Leg braces for indoor trials have a free ankle pivot on each side of both feet, and each pivot needs a plate that joins it to the shell above: 20 a year. Measured from the pivot's axis up the shank, 4 mm rivets sit at 38 and 58 mm, and two M2.5 screws for an angle sensor at 21 mm, 5 mm either side of the centre line. The bearing is a polymer bush, 10 mm outside and 4 mm long with its 1 mm flange. A 5 mm pin on the foot's half, 12.5 mm below the axis when the foot is level, must be stopped after 40° one way and 35° the other; the plate carries at most the brace's weight, 65 N.

With 65 N to carry, the bush and the stop set the sizes. The plate is 3 mm thick, the length of the bush under its flange.

The round head has a radius of 14.5 mm. A notch in its lower edge lets the stop pin travel, and the notch's two flanks meet the pin at 40° and 35°, so no separate stop is needed. The notch goes in to a radius of 9.5 mm. That clears the pin by 0.5 mm and leaves 4.5 mm of steel round the bush. Above, a strip 18 mm wide ends 9 mm past the last rivet.

Tempered 42CrMo4 takes the pin's knocks on the flanks and holds M2.5 threads in 3 mm. The outline is cut by laser; the bush's seat is reamed and the sensor's holes tapped in a jig, and nickel keeps off rust.

The part in CadQuery (millimetres):

```python
"""Upper ankle plate."""

import math
import cadquery as cq

ANKLE_UP, ANKLE_DOWN = 35, 40  # stairs and squatting stay short of the stops
RIVET_D = 4
RIVET_PLAY = 0.2
RIVET_HOLE = RIVET_D + RIVET_PLAY
PLATE_T, PLATE_W, HEAD_R = 3, 18, 14.5
BUSH_D = 10
STOP_PIN_D = 5.01
NOTCH_R = 9.5
UPPER_RIVETS = (38, 58)
SENSOR_SCREWS = [(21, -5), (21, 5)]


def polar(r, angle):
    return cq.Vector(r * math.cos(math.radians(angle)), r * math.sin(math.radians(angle)))


def outer_leaf(length, width, swing):
    """The half that carries the bush and the sensor; its notch ends the swing of the stop pin."""
    flank = lambda angle, way, r: polar(r, angle) + polar(way * STOP_PIN_D / 2, angle + 90)
    notch = (
        cq.Workplane("XY")
        .polyline([flank(swing[0], -1, 5), flank(swing[0], -1, 30), polar(40, sum(swing) / 2), flank(swing[1], 1, 30), flank(swing[1], 1, 5)])
        .close()
        .extrude(PLATE_T)
    )
    hub = cq.Workplane("XY").circle(NOTCH_R).extrude(PLATE_T)
    arm = (
        cq.Workplane("XY")
        .center(length / 2, 0)
        .rect(length, width)
        .extrude(PLATE_T)
        .edges("|Z")
        .fillet(width / 2 - 2)
    )
    return cq.Workplane("XY").circle(HEAD_R).extrude(PLATE_T).cut(notch).union(hub).union(arm)


result = (
    outer_leaf(UPPER_RIVETS[-1] + 9, PLATE_W, (180 - ANKLE_DOWN, 180 + ANKLE_UP))
    .faces(">Z")
    .workplane(origin=(0, 0, PLATE_T))
    .hole(BUSH_D)
    .pushPoints(SENSOR_SCREWS)
    .hole(2.5)
    .pushPoints([(x, 0) for x in UPPER_RIVETS])
    .hole(RIVET_HOLE)
)
```
